- Turning end of an outer-rotor motor in a handheld camera gimbal: joins magnets, shaft and arm. 36,000 a year.
- Datum: motor axis; z = 0 at the fixed rim, outward positive; x along the arm.
- Magnet yoke: bore 46.4, outside 48.4, end at z = 0.5.
- Shaft flange: 20 across, face at z = 5, pilot 8.98, four M2.5 threads on radius 7.7 at 45°.
- Fixed boss: radius 13.5, up to z = 4.7. Windings: up to z = 0.2.
- On the roll axis a stop ring lies in the boss, up to z = 4.9; its lug reaches radius 15.3 and meets the tip of the released lock bolt.
- Arm lies at z = 8. Its slot, 4 wide and 61.6 or 71.6 long, must stop after 35 or 45 of travel.
- M2.5 arm screws at (±12, ±18) or (±8, ±18); M4 clamp bolt at (0, 19), nut 7 across flats.
- Lock bolt: 4 mm, radial on −y at z = 3.5. M3 ball plunger square to it at radius 21.5; guide peg 2.2 at x = −4.1.
- Tipping moment 13 N m.

One hub serves all three axes, so it carries both screw patterns, and at 36,000 a year a die casting in A380 pays. Spigot, flange seat and pilot bore are turned in one chucking, because together they centre the magnets on the shaft.

The disc is 51 mm across. Its skin is 2.6 mm thick and clears the fixed boss by 0.7 mm and the roll axis's stop ring by 0.5 mm. Screw bosses hang down to z = 0.8, 0.6 mm above the windings. At 13 N m the most loaded flange screw pulls about 440 N, which an M2.5 carries.

Two studs, 3.6 mm thick at x = ±11.5, run in the arm's slot. Over both they measure 26.6 mm, which leaves exactly 35 or 45 mm.

A block under the skin guides the lock bolt from radius 15.6 to the rim. The plunger's hole would start on the round rim, so a slide casts a notch with a flat there for the drill. A hexagonal pocket keeps the clamp nut from turning.

CAD program (build123d, mm):

```python
"""Rotor hub."""

import math
from build123d import *

DRAFT = 1
YOKE_BORE_R = 23.2
FLANGE_R = 10
FLANGE_SCREW_R = 7.7
PILOT_R = 4.5
HUB_R, HUB_BOTTOM, HUB_SEAT, HUB_TOP, SPIGOT_BOTTOM = 25.5, 0.5, 5, 8, -1.7
HUB_SCREWS = [(x, y) for x in (-12, 12) for y in (-18, 18)]
RAIL_SCREWS = [(x, y) for x in (-8, 8) for y in (-18, 18)]
STUD_X, STUD_D, STUD_H = 11.5, 3.6, 1.9
LEVER_Y = 19
LOCK_Z = 3.5
LOCK_D = 4
DETENT_R = 21.5
DETENT_FACE, DETENT_NOTCH = 9.5, 3.2  # flat on which the detent's hole starts, and its width
GUIDE_R = 15.6
KNOB_PEG = (-4.1, 2.2, 5.2)
HEX_AF = 7
QUARTER, QUARTER_PITCH = 6.35, 1.27  # 1/4-20 UNC
PITCH = {2: 0.4, 2.5: 0.45, 3: 0.5, 4: 0.7, 5: 0.8, QUARTER: QUARTER_PITCH}
DOWN, UP = (0, 0, -1), (0, 0, 1)


def polar(r, angle, z=0):
    return (r * math.cos(math.radians(angle)), r * math.sin(math.radians(angle)), z)


def slope(angle):
    return math.tan(math.radians(angle))


FLANGE_SCREWS = [polar(FLANGE_SCREW_R, a)[:2] for a in range(45, 360, 90)]
HUB_HOLES = [*[((x, y, HUB_TOP), DOWN, 2.7, 4.5, 0, 5.6) for x, y in FLANGE_SCREWS],
             *[((x, y, HUB_TOP), DOWN, 2.5, 5.9, 5, 0) for x, y in HUB_SCREWS + RAIL_SCREWS], ((0, LEVER_Y, HUB_TOP), DOWN, 4.3, 4, 0, 0)]
LOCK_HOLES = [((0, -HUB_R, LOCK_Z), (0, 1, 0), LOCK_D, 13, 0, 0), ((KNOB_PEG[0], -HUB_R, LOCK_Z), (0, 1, 0), KNOB_PEG[1] + 0.2, 5.4, 0, 0),
              ((DETENT_FACE, -DETENT_R, LOCK_Z), (-1, 0, 0), 3, 9.6, 8.8, 0)]  # for the detent


def outline(points, plane=Plane.XY):
    """A polygon on a plane; a third number rounds that corner."""
    flat = [p[:2] for p in points]
    if sum(a[0] * b[1] - a[1] * b[0] for a, b in zip(flat, flat[1:] + flat[:1])) < 0:
        flat.reverse()
    with BuildSketch(plane) as sketch:
        Polygon(*flat, align=None)
        for x, y, r in (p for p in points if len(p) == 3):
            fillet(sketch.vertices().sort_by_distance((x, y, 0))[0], r)
    return sketch.sketch


def oblong(x0, x1, y0, y1, r=0):
    return [(x, y, r) if r else (x, y) for x, y in ((x0, y0), (x1, y0), (x1, y1), (x0, y1))]


def prism(points, plane, height, draft=0):
    """An outline drawn out along the plane's normal; draft narrows it on the way."""
    with BuildPart() as solid:
        extrude(outline(points, plane), height, taper=draft)
    return solid.part


def level(z):
    return Plane.XY.offset(z)


def turned(profile):
    """A profile of (radius, z) turned about z."""
    with BuildPart() as solid:
        revolve(outline(profile, Plane.XZ), Axis.Z)
    return solid.part


def peg(at, along, d, length, draft=0):
    """A round post or core pin that narrows by its draft."""
    base = Plane(at, z_dir=along)
    return Solid.make_cone(d / 2, d / 2 - length * slope(draft), length, base) if draft else Solid.make_cylinder(d / 2, length, base)


def pill(plane, length, width, height, draft=0):
    """A round-ended slot or key."""
    with BuildPart() as solid:
        with BuildSketch(plane):
            SlotOverall(length, width)
        extrude(amount=height, taper=draft)
    return solid.part


def core_size(d):
    return round((d - PITCH[d]) * 20) / 20


def drilled(holes):
    """What drill, tap and countersink take away."""
    cuts = []
    for at, along, d, depth, thread, sink in holes:
        r = (core_size(d) if thread else d) / 2
        mouth = [(sink / 2, -0.01), (sink / 2, 0), (r, sink / 2 - r)] if sink else [(d / 2, -1), (d / 2, thread), (r, thread)] if thread else [(r, -1)]
        cuts.append(Plane(at, z_dir=along) * turned([(0, mouth[0][1]), *mouth, (r, depth), (0, depth + 0.6 * r)]))
    return cuts


def hexagon(af):
    return [polar(af / math.sqrt(3), a)[:2] for a in range(0, 360, 60)]


def nut_pocket():
    """Holds the left-hand nut of an arm clamp against turning; it breaks through the spigot."""
    with BuildPart() as pocket:
        add(prism([(x, y + LEVER_Y) for x, y in hexagon(HEX_AF + 0.06)], level(HUB_SEAT), HUB_BOTTOM - HUB_SEAT, -0.5))
        add(prism(oblong(-4.2, 4.2, GUIDE_R - 0.2, HUB_R), level(HUB_BOTTOM), SPIGOT_BOTTOM - HUB_BOTTOM - 1, -2))
    return pocket.part


def detent_notch():
    """Cast in the rim, so that drill and tap start on a square face."""
    return pill(Plane((DETENT_FACE, -DETENT_R - 2, LOCK_Z), x_dir=(0, 1, 0), z_dir=(1, 0, 0)), DETENT_NOTCH + 4, DETENT_NOTCH, 8, -DRAFT)


def hub_body(stock=0.0):
    """stock: on spigot, shaft seat and pilot bore."""
    spigot, pilot, lean = YOKE_BORE_R - 0.02 + stock, PILOT_R - stock, 0.15 * stock
    with BuildPart() as hub:
        add(turned([(pilot + lean, HUB_SEAT - stock), (FLANGE_R, HUB_SEAT - stock), (FLANGE_R + 0.2, HUB_SEAT + 0.4), (20.6, HUB_SEAT + 0.4),
                    (21.3, HUB_SEAT - 0.3), (21.6, SPIGOT_BOTTOM),
                    (spigot - 0.3, SPIGOT_BOTTOM), (spigot, SPIGOT_BOTTOM + 0.3), (spigot + lean, HUB_BOTTOM), (HUB_R, HUB_BOTTOM),
                    (HUB_R - 0.12, HUB_TOP - 0.6), (HUB_R - 0.7, HUB_TOP), (pilot, HUB_TOP)]))
        reach = HUB_SEAT - 0.3
        add([peg((*spot, HUB_SEAT + 0.5), DOWN, 6, reach, 2) for spot in HUB_SCREWS + RAIL_SCREWS])
        add(prism([(-7, GUIDE_R), (7, GUIDE_R), (7, 21), (0, 22), (-7, 21)], level(HUB_SEAT + 0.5), -reach + 0.5, 2))  # round the clamp's nut
        add(nut_pocket(), mode=Mode.SUBTRACT)
        guide = [(-6.6, -21.6), (0, -22.3), (10, -20.5), (10, -18.6), (3.8, -GUIDE_R, 1), (-3.8, -GUIDE_R, 1), (-6.6, -18.6)]  # for the lock bolt
        add(prism(guide, level(HUB_SEAT + 0.5), -(HUB_SEAT - 0.1), 2))
        add([peg((x, 0, HUB_TOP), UP, STUD_D, STUD_H, 2) for x in (-STUD_X, STUD_X)])  # end the arm's slide
        add(detent_notch(), mode=Mode.SUBTRACT)
    return hub.part


with BuildPart() as hub:
    add(hub_body())
    add(drilled(HUB_HOLES + LOCK_HOLES), mode=Mode.SUBTRACT)

result = hub.part
```
